In the hips and elbows of a small robot, a servo lies across the limb and has to be joined to the next link by its long side.

Datum: the servo's output axis.
- The case is 30.5 mm wide along the axis and 21 mm high. It reaches 10.5 mm ahead of the axis and 30.5 mm behind it.
- Both 21 mm high faces take 2 mm screws at 8 mm ahead and 28 mm behind, 8 mm above and below the axis.
- Discs up to 17.0 mm across turn on both faces. At the elbows, arms also sweep past 3.2 mm off these faces.
- The next link has a flat face, centred under the axis. Its four 2 mm screws lie on a 12.5 mm circle, in line with and square to the case. It may have two 1.5 mm pins midway between screws, and a centre screw with a 5.6 mm head.
- Those screws go in from the servo's side, with heads 1.7 mm high. The axis should come as near to the face as they allow.
- The servo stalls at 1.37 N m. It must be replaceable.
- 4,000 a year.

The servo needs holding on two opposite faces and fixing below, which is a U. I fold it from 1.2 mm 5052-H32 sheet, laser cut. The thin flanges fit beside the turning discs, and 4,000 pieces a year need no tool of their own.

The flanges stand 30.7 mm apart inside, so the case slides in with 0.1 mm on each side and the screws draw them home. They rise only 8.8 mm, enough for the lower row of screws. An arc of 8.8 mm radius clears each disc by 0.3 mm. At stall the two screw places, 36 mm apart, carry 1.37 / 0.036 = 38 N, shared by both flanges.

Between web and case I leave 2.4 mm for the screw heads, which puts the axis 14.1 mm from the link's face. The web has a 7.4 mm hole for the centre screw's head, four 2.2 mm screw holes and two 1.7 mm holes for the pins.

The model, in CadQuery:

```python
"""Side bracket. Takes a servo by its long side; the servo's axis lies along y at z = SEAT."""

import cadquery as cq

SERVO_TAIL = 30.5
SERVO_SIDE = 10.5
SERVO_FACE = 15.25
MOUNT_NOSE = 8
MOUNT_TAIL = -28
MOUNT_Y = 8
CLEAR = 2.2
CENTRE_HOLE = 7.4
SHEET, BEND_R = 1.2, 1.2
BEND = BEND_R + SHEET
BRACKET_PLAY = 0.1  # on each side of a servo that slides in between two flanges; the screws draw them in
BRACKET_OUT = SERVO_FACE + BRACKET_PLAY + SHEET
HEAD_GAP = 2.4  # between a web and the servo over it, for screw heads
LAP = 10.7  # a bracket's edge, from the servo's axis
TAIL_LAP = SERVO_TAIL + LAP - SERVO_SIDE
SEAT = SHEET + HEAD_GAP + SERVO_SIDE  # from a web's outside to the servo's axis
EAR_HOLE = SEAT - MOUNT_Y
EAR = EAR_HOLE + LAP - MOUNT_Y
HORN_ROOM = 17.6
HORN_PCD = 12.5
PIN_HOLE = 1.7

half = BRACKET_OUT

# The bent sheet: web, bends and both flanges
bracket = (
    cq.Workplane("YZ")
    .workplane(offset=-TAIL_LAP)
    .moveTo(-half, EAR)
    .lineTo(-half, BEND)
    .tangentArcPoint((BEND, -BEND))
    .lineTo(half - BEND, 0)
    .tangentArcPoint((BEND, BEND))
    .lineTo(half, EAR)
    .lineTo(half - SHEET, EAR)
    .lineTo(half - SHEET, BEND)
    .tangentArcPoint((-BEND_R, -BEND_R))
    .lineTo(BEND - half, SHEET)
    .tangentArcPoint((-BEND_R, BEND_R))
    .lineTo(SHEET - half, EAR)
    .close()
    .extrude(TAIL_LAP + LAP)
)

# Flange corners
bracket = bracket.faces(">Z").edges("<X").fillet(2)
bracket = bracket.faces(">Z").edges(">X").fillet(1)

# Horn room and mounting holes, through both flanges
bracket = (
    bracket.copyWorkplane(cq.Workplane("XZ"))
    .pushPoints([(0, SEAT)])
    .circle(HORN_ROOM / 2)
    .pushPoints([(MOUNT_NOSE, EAR_HOLE), (MOUNT_TAIL, EAR_HOLE)])
    .circle(CLEAR / 2)
    .cutThruAll()
)

# The holes for the horn, in the web
bracket = (
    bracket.copyWorkplane(cq.Workplane("XY"))
    .circle(CENTRE_HOLE / 2)
    .polarArray(HORN_PCD / 2, 0, 360, 4)
    .circle(CLEAR / 2)
    .polarArray(HORN_PCD / 2, 135, 360, 2)
    .circle(PIN_HOLE / 2)
    .cutThruAll()
)

result = bracket
```
